- Rings the propeller of an underwater pump. Water enters from the sides below the ring and leaves upward at 15 m³/h.
- Datum: the tops of three posts, on the propeller's axis.
- Posts: 11.4 across, 40.2 from the axis, 120 degrees apart, with pilots for 3.5 mm screws.
- Propeller: 63.2 across, hub 20; blades between 31 and 48 above the datum, 2,800 rpm.
- A hexagon nut 55 over its corners stands up to 8 above the datum, inside the posts.
- The round boss under the nut is 65 across and stands 2.5 above the datum, inside the legs.
- The machine's outlet around the propeller is 80 across.
- Loads are knocks and handling.
- Chlorinated water and sun; 20,000 a year.

The ring must sit close to the blades yet leave the intake open. Its bore clears the tips by 1.1 to 1.3 mm over most of its height and flares at the top. The outside is about 71 across, or 73 over the legs' ribs, well inside the outlet.

Three legs carry it. They widen from 11.5 at the foot to 18 at the ring, with 3 mm blends. Inside, they clear the boss by about 0.65. Above the boss the windows between them leave about 4,500 mm², against 2,800 swept by the blades, so the intake doesn't choke the pump. A leg 2.7 thick and 30 high would bend easily on its own. A round rib of 3.3 runs up each one and on into the ring, but it stands only 0.8 proud and stiffens the leg by about a fifth. The ring does more: it ties the legs together, so a knock from any side meets at least one of them largely edgewise.

The shroud is moulded in ASA. Plain ABS is tough enough for knocks when new, but turns brittle in the sun. ASA is about as tough, stands sun and pool water, and shrinks much like ABS in the mould. All surfaces draft along the axis, and the core forms both bore and windows, so a simple two-plate mould without slides makes it. Shoes 3.5 thick take the screws outside the ring, where a driver reaches them.

The part in FreeCAD (millimetres):

```python
"""Shroud, moulded in ASA, which stays tough in the sun."""

from math import radians, tan

import FreeCAD as App
import Part
from FreeCAD import Vector

DRAFT = 1  # degrees, shoes
FINE_DRAFT = 0.6  # degrees, ring, legs' faces, ribs and screw holes
POST_AT = 40.2
RING_FOOT, RING_STEP, RING_TOP = 30, 41.5, 47
RING_R, RING_BORE_R, LIP_R = 35.9, 33.2, 34.9
LEG_TOP_W, LEG_FOOT_W, LEG_BLEND = 18, 11.5, 3
SHOE_R, SHOE_T, SHOE_HOLE = 5.3, 3.5, 3.8
LEG_RIB_AT, LEG_RIB_D, LEG_RIB_TOP = 35, 3.3, 45.5


def rise(run, angle=DRAFT):
    return run * tan(radians(angle))


def around(shape):
    return [shape.rotated(Vector(0, 0, 0), Vector(0, 0, 1), 120 * k) for k in range(3)]


def pin(x, d, z0, z1, draft=FINE_DRAFT):
    """A boss or cored hole of diameter d at z0 that narrows toward z1."""
    ends = [d / 2, d / 2 - rise(abs(z1 - z0), draft)][:: 1 if z1 > z0 else -1]
    return Part.makeCone(*ends, abs(z1 - z0), Vector(x, 0, min(z0, z1)))


def outline(points):
    """A polygon on a plane."""
    return Part.Face(Part.makePolygon([*points, points[0]]))


def lobe(x, r, inner, z):
    """A round ear with straight flanks that run to two points inside its parent."""
    start, end = Vector(x, -r, z), Vector(x, r, z)
    arc = Part.Arc(start, Vector(x + r, 0, z), end).toShape()
    flanks = Part.makePolygon([end, Vector(inner, r, z), Vector(inner, -r, z), start])
    return Part.Wire([arc, *flanks.Edges])


def make_shroud():
    lean = lambda r, z: (r - rise(z, FINE_DRAFT), z)

    top, foot = LEG_TOP_W / 2, LEG_FOOT_W / 2
    wide = top + LEG_BLEND + 0.5
    points = [(-foot, 0), (foot, 0), (top, RING_FOOT), (wide, RING_FOOT), (wide, RING_STEP), (-wide, RING_STEP), (-wide, RING_FOOT), (-top, RING_FOOT)]
    leg = outline([Vector(POST_AT / 2, y, z) for y, z in points]).extrude(Vector(POST_AT / 2, 0, 0))
    corners = [
        e for e in leg.Edges
        if abs(abs(e.CenterOfMass.y) - top) < 1e-4 and abs(e.CenterOfMass.z - RING_FOOT) < 1e-4
    ]
    leg = leg.makeFillet(LEG_BLEND, corners)
    keep = Part.makeCylinder(2 * RING_R, RING_TOP - RING_FOOT, Vector(0, 0, RING_FOOT))
    keep = keep.multiFuse(around(leg)).removeSplitter()

    points = [(RING_BORE_R, 0), (RING_R, 0), lean(RING_R, RING_STEP), (LIP_R + 0.1, RING_STEP + 0.5), (LIP_R, RING_TOP), (LIP_R - 1.2, RING_TOP), lean(RING_BORE_R, RING_TOP - 2.5)]
    ring = outline([Vector(r, 0, z) for r, z in points]).revolve(Vector(0, 0, 0), Vector(0, 0, 1), 360)
    shroud = ring.common(keep).removeSplitter()

    inset = rise(SHOE_T)
    shoe = Part.makeLoft([
        lobe(POST_AT, SHOE_R, RING_R - 1.2, 0),
        lobe(POST_AT, SHOE_R - inset, RING_R - 1.2 + inset, SHOE_T),
    ], True, True)
    shroud = shroud.multiFuse(around(shoe)).removeSplitter()

    rib = pin(LEG_RIB_AT, LEG_RIB_D, SHOE_T, LEG_RIB_TOP - 1)
    tip = pin(LEG_RIB_AT, LEG_RIB_D - 2 * rise(LEG_RIB_TOP - 1 - SHOE_T, FINE_DRAFT), LEG_RIB_TOP - 1, LEG_RIB_TOP, 40)
    shroud = shroud.multiFuse(around(rib.fuse(tip))).removeSplitter()

    for hole in around(pin(POST_AT, SHOE_HOLE + 0.1, SHOE_T, 0)):
        shroud = shroud.cut(hole)
    return shroud.removeSplitter()


result = make_shroud()
Part.show(result)
```
